In a hand-operated mortar gate valve, this part holds the spindle so that it can turn but not rise or sink. The spindle stands upright, 10 mm in front of the valve block's front face; it has a 12 mm neck, 10.7 mm long, between two solid 18 mm collars, and the neck starts 0.7 mm below the block's top. That top is 30 mm deep, with a wall directly behind it, and has two M6 threads 44 mm apart, 15 mm behind the front face. At 10 bar the mortar presses the gate with about 1.7 kN, which at a friction of 0.25 means 420 N up or down the spindle. The valve is put together before it is screwed to that wall. Sand, lime and rinsing water get everywhere, and crews take the valve off the wall and apart to clean it. One per machine makes 100 a year.

The collars are solid with the spindle, so a closed hole could never pass over them. A fork can: with the valve off the wall, it slides round the neck from behind and is then screwed down.

The fork is laser-cut from 10 mm plate and drilled in a jig. Stainless 304 stands lime and water without a coating that the collars would rub off. The slot is 12.4 mm wide, 0.4 mm over the neck, and its tines reach as far forward as the collar does.

Rolled plate varies by some tenths of a millimetre. Against a 10.7 mm neck, nominal 10 mm plate leaves 0.7 mm of end play, so its faces need no machining. In a hand valve that play costs a fraction of a turn.

Lifted with 420 N at 25 mm from the screws, the plate sees 10.5 N m, or about 12 MPa across the screw holes. It is 64 mm wide and stops 2 mm short of the wall behind.

CAD program (CadQuery, mm):

```python
"""Valve bridge. Its fork slides round the spindle's neck; origin on the block's upper front edge."""

import cadquery as cq

VALVE_T = 30
GATE_ROOM = 20
SPINDLE = 12
SPINDLE_COLLAR = 18
BRIDGE_T, BRIDGE_SCREWS = 10, [(x, VALVE_T / 2) for x in (-22, 22)]
CLEAR = {3: 3.4, 4: 4.5, 5: 5.5, 6: 6.6, 8: 9, 10: 11, 12: 13.5, 16: 17.5}  # ISO 273 clearance holes

y = -GATE_ROOM / 2
y0, y1 = y - SPINDLE_COLLAR / 2, VALVE_T - 2
slot_w = SPINDLE + 0.4

result = (
    cq.Workplane("XY")
    .moveTo(0, (y0 + y1) / 2)
    .rect(64, y1 - y0)
    .extrude(BRIDGE_T)
    .edges("|Z")
    .fillet(4)
    .faces(">Z")
    .workplane(origin=(0, 0, 0))
    .pushPoints([(0, y - 10)])
    .slot2D(20 + slot_w, slot_w, 90)
    .cutBlind(-BRIDGE_T)
    .pushPoints(BRIDGE_SCREWS)
    .hole(CLEAR[6], BRIDGE_T)
)
```
